The padded side bumpers of a competition robot are wrapped in a cloth cover 1 mm thick. Its upper and lower edges stop at the edges of the plywood board behind the padding. Something must carry the cloth's pull round onto the back of the board, where upholstery staples with a 12.8 crown, set lengthwise, can hold it.

The board is 127 high. From the inner corner, where the front board begins, to its rear end there are 949 mm of back to cover. Bracket screws, 4 mm thick, enter the back 44.5 above the board's middle; keep clear of them. The brackets bear on whatever lies there and are set for a layer 1 mm thick.

Each bumper needs one along the top and one along the bottom: four a year.

The cover's own cloth is the natural choice, as it sews to the cover's edge, folds round the board and has the 1 mm thickness that the brackets are set for. A separate straight strip is also simpler to cut than a flap on a cover that turns a corner. The laser cuts it to 949 × 25.

A strip 15 wide would have no cloth for the seam: all 15 mm lie on the board's back, and the cover stops at the board's edge. A lapped seam takes about 10 mm, so the strip is 25 wide. The program draws it flat, as it is cut. The extra 10 lie under the cover, on the edge of the plywood; the back keeps its 15 mm in a single layer, with the staples along the middle of that.

The 15 mm on the back come from the board. From the edge, 63.5 from the middle, 15 mm reaches in to 48.5. The bracket screws' near side is at 46.5, so they miss the cloth by 2. The staples go along the middle of these 15 mm and have about 7 mm of cloth between them and the strip's free edge, so that they do not tear out there.

The strip has no holes and no left or right, so all four are alike.

The part in CadQuery (millimetres):

```python
"""Side hem.

x runs to the rear from the middle of the robot's length, so the inner corner is at x = -481;
y = 0 is the middle of the 15 mm on the board's back, and lies 56 from the board's middle.
The strip is drawn flat, as it is cut; what lies beyond y = 7.5 folds onto the board's edge.
"""

import cadquery as cq

FRAME_Y = 480
CLOTH = 1
TUCK = 15  # on the board's back
SEAM = 10  # on the board's edge, sewn under the cover
FRONT_BOARD_Y = -FRAME_Y - CLOTH
SIDE_BUMPER_END = 478
END_R = 10

SIDE_BOARD_TO = SIDE_BUMPER_END - END_R
start = FRONT_BOARD_Y
end = SIDE_BOARD_TO

hem = (
    cq.Workplane("XY", origin=(start, -TUCK / 2, 0))
    .box(end - start, TUCK + SEAM, CLOTH, centered=False)
)

result = hem
```
